Base plate of a 21 kg indoor robot that tips easily, so weight down here is welcome. Datum: the robot's axis (x left, y back) and the plate's underside, 97 mm above the floor.

- Tyres 125 × 30 pass through at x ±145, axles 34.5 below the datum, rising 6 more and dropping 7. Their arms swing 2.4° up and 2.8° down about the robot's middle line, 44 below the datum, and the tyres lean with them.
- Above: columns, M5 at (±65, ±55); battery tray, M3 at (±32, −34 and 76); side covers on 4 mm pegs, radius 178.8, 66° and 98° from the front; earth screw, M4 at (−100, −20).
- Below: axle blocks, M5 at (±8, ±45), 4 mm dowels at (±17.5, ±45); spring posts at (±103, ±50), spigots 8 × 5.5 long, clamped from above; castors at radius 159, 28.5° off the centre line, M4 on 25 × 38; end covers, M4 at radius 176, 17° off front and 48° off rear.
- Cable grommets, 20 mm: (±68, ±28), (±72, ±84).

The covers leave radius 190. 300 a year.

Everything on the robot is located by this one plate, and its weight helps to keep the robot upright. Both point to steel: a 6 mm S235 disc of radius 187, less its openings, weighs about 4.5 kg. The thickness also suits the spring posts. Their spigots are 5.5 long, so a washer on top clamps the plate and not the spigot.

The outline, wheel openings, grommet holes and spigot holes are laser cut. The smaller holes are drilled, then tapped or reamed where they hold a thread or a peg. Screws that pass through get clearance, 5.5 for M5 and 4.5 for M4. The cover pegs get reamed 4 mm holes, because they set the visible gaps.

Each wheel opening is 42 × 120. That leaves 6 mm beside the tyre while its arm is level. With the wheel fully down the tyre leans outward, and its outer flank reaches 160 / cos 2.8° + (44 + 6) × tan 2.8° = 162.6 at the plate's top face, so 3.4 mm remain to the opening's edge at 166. At the opening's ends, with the wheel fully up, the tyre's half chord at the underside is √(62.5² − 28.5²) = 55.6, so 4.4 mm remain. Outside the opening 21 mm of plate is left at the axle.

The part in FreeCAD (millimetres):

```python
"""Chassis plate."""

import math
import FreeCAD as App
import Part
from FreeCAD import Vector

WHEEL_W = 30
TRACK = 290
FOOT_R, FOOT_Z, CONE = 200, 35, 5.3
SKIN = 3
PROUD = 3.5
BRACKET_W = 18
BRACKET_T = 1.5
BRACKET_HOLE = 15
COVER_FLOAT = 1.5
BRACKETS = {"front": ((-17, 17), (-25, 25)), "rear": ((132, 228), (155, 205)), "left": ((66, 98), (70, 98)), "right": ((-66, -98), (-70, -98))}  # at the chassis, at the neck plate
PANELS, SHELLS = ("front", "rear"), ("left", "right")
CHASSIS_R, CHASSIS_Z, CHASSIS_T, PLATE = 187, 97, 6, 3
CHASSIS_TOP = CHASSIS_Z + CHASSIS_T
CASTOR_R = 159
CASTOR_ANGLE = 28.5
CASTOR_H = 70
CASTOR_ANGLES = [side * angle for side in (-1, 1) for angle in (CASTOR_ANGLE, 180 - CASTOR_ANGLE)]
CASTOR_HOLES = (25, 38)
BLOCK, BLOCK_HOLES, BLOCK_DOWELS, BUSH_FLANGE, ARM_PLAY = (45, 20, 60), 16, 35, 1, 0.5
EAR_PITCH = PLATE + BUSH_FLANGE + ARM_PLAY
ARM_INSIDE = 26
BLOCK_Y = ARM_INSIDE + 2 * EAR_PITCH + BLOCK[1] / 2
SPRING_X = 103
SPRING_Y = 50
POST_SPIGOT = 8
DOWEL_D = 4
DOWEL_HOLE = 4.1
WAY_X, WAY_Y, WAY_D, DROP_WAY = 68, 28, 20, (72, 84)
CHASSIS_WAYS = [(sx * x, sy * y) for x, y in ((WAY_X, WAY_Y), DROP_WAY) for sx in (-1, 1) for sy in (-1, 1)]
EARTH_AT = (-100, -20)
BATTERY_Y = 21
TRAY_SCREWS = [(x, BATTERY_Y + y) for x in (-32, 32) for y in (-55, 55)]
UPRIGHT_X = 65
UPRIGHT_Y = 55
UPRIGHTS = [(x, y) for x in (-UPRIGHT_X, UPRIGHT_X) for y in (-UPRIGHT_Y, UPRIGHT_Y)]
NECK_Z = 727
NECK_TOP = NECK_Z + PLATE


def sin(degrees):
    return math.sin(math.radians(degrees))


def cos(degrees):
    return math.cos(math.radians(degrees))


def tan(degrees):
    return math.tan(math.radians(degrees))


def corners(width, height):
    """The four corners of a centred hole pattern."""
    return [(x * width / 2, y * height / 2) for x in (-1, 1) for y in (-1, 1)]


def about(angle, radius):
    """A point in plan, so many degrees to the left of straight ahead."""
    return radius * sin(angle), -radius * cos(angle)


def cone_r(z):
    return FOOT_R - (z - FOOT_Z) * tan(CONE)


def bracket_r(cover, z):
    """Radius of a bracket's corner: its leg's edges lie on the cover's inside."""
    inside = cone_r(z) - SKIN + PROUD * (cover in SHELLS)
    return math.sqrt(inside ** 2 - (BRACKET_W / 2) ** 2) - 0.05


def bracket_tops(cover):
    """An end cover (panel) is screwed up under the chassis; a side cover (shell) stands on it."""
    return (CHASSIS_Z, NECK_Z - COVER_FLOAT) if cover in PANELS else (CHASSIS_TOP + BRACKET_T, NECK_TOP + COVER_FLOAT + BRACKET_T)


def bracket_holes(covers, level):
    """level: 0 at the chassis, 1 at the neck plate."""
    return [about(a, bracket_r(cover, bracket_tops(cover)[level]) - BRACKET_HOLE) for cover in covers for a in BRACKETS[cover][level]]


BRACKET_SCREWS, CHASSIS_PEGS = (bracket_holes(covers, 0) for covers in (PANELS, SHELLS))
CASTORS = [Vector(*about(a, CASTOR_R), CASTOR_H) for a in CASTOR_ANGLES]
CASTOR_SEATS = [App.Placement(place, App.Rotation(Vector(0, 0, 1), a)) for place, a in zip(CASTORS, CASTOR_ANGLES)]  # their -y points outward
CASTOR_SCREWS = [tuple(seat.multVec(Vector(x, y, 0)))[:2] for seat in CASTOR_SEATS for x, y in corners(*CASTOR_HOLES)]
BLOCK_SCREWS, BLOCK_PINS = ([(x, s * BLOCK_Y) for s in (-1, 1) for x in (-pitch / 2, pitch / 2)] for pitch in (BLOCK_HOLES, BLOCK_DOWELS))
SPRING_POSTS = [(s * SPRING_X, y) for s in (1, -1) for y in (-SPRING_Y, SPRING_Y)]


def wheel_opening(x, width, length, radius):
    """A rounded opening through the plate, centred at x."""
    box = Part.makeBox(width, length, CHASSIS_T, Vector(x - width / 2, -length / 2, 0))
    return box.makeFillet(radius, [e for e in box.Edges if e.BoundBox.ZLength > CHASSIS_T / 2])


def holes(points, diameter):
    """Round holes through the plate."""
    return [Part.makeCylinder(diameter / 2, CHASSIS_T, Vector(x, y, 0)) for x, y in points]


plate = Part.makeCylinder(CHASSIS_R, CHASSIS_T)
cuts = [wheel_opening(s * TRACK / 2, WHEEL_W + 12, 120, 8) for s in (-1, 1)]
cuts += holes(SPRING_POSTS, POST_SPIGOT + 0.3)
cuts += holes(CHASSIS_WAYS, WAY_D)
cuts += holes(UPRIGHTS + BLOCK_SCREWS, 5.5)  # drilled
cuts += holes(CHASSIS_PEGS, DOWEL_D)  # reamed
cuts += holes(CASTOR_SCREWS, 4.5)  # drilled
cuts += holes(BLOCK_PINS, DOWEL_HOLE)  # drilled
cuts += holes([*BRACKET_SCREWS, EARTH_AT], 4)  # tapped
cuts += holes(TRAY_SCREWS, 3)  # tapped

result = plate.cut(cuts)
Part.show(result)
```
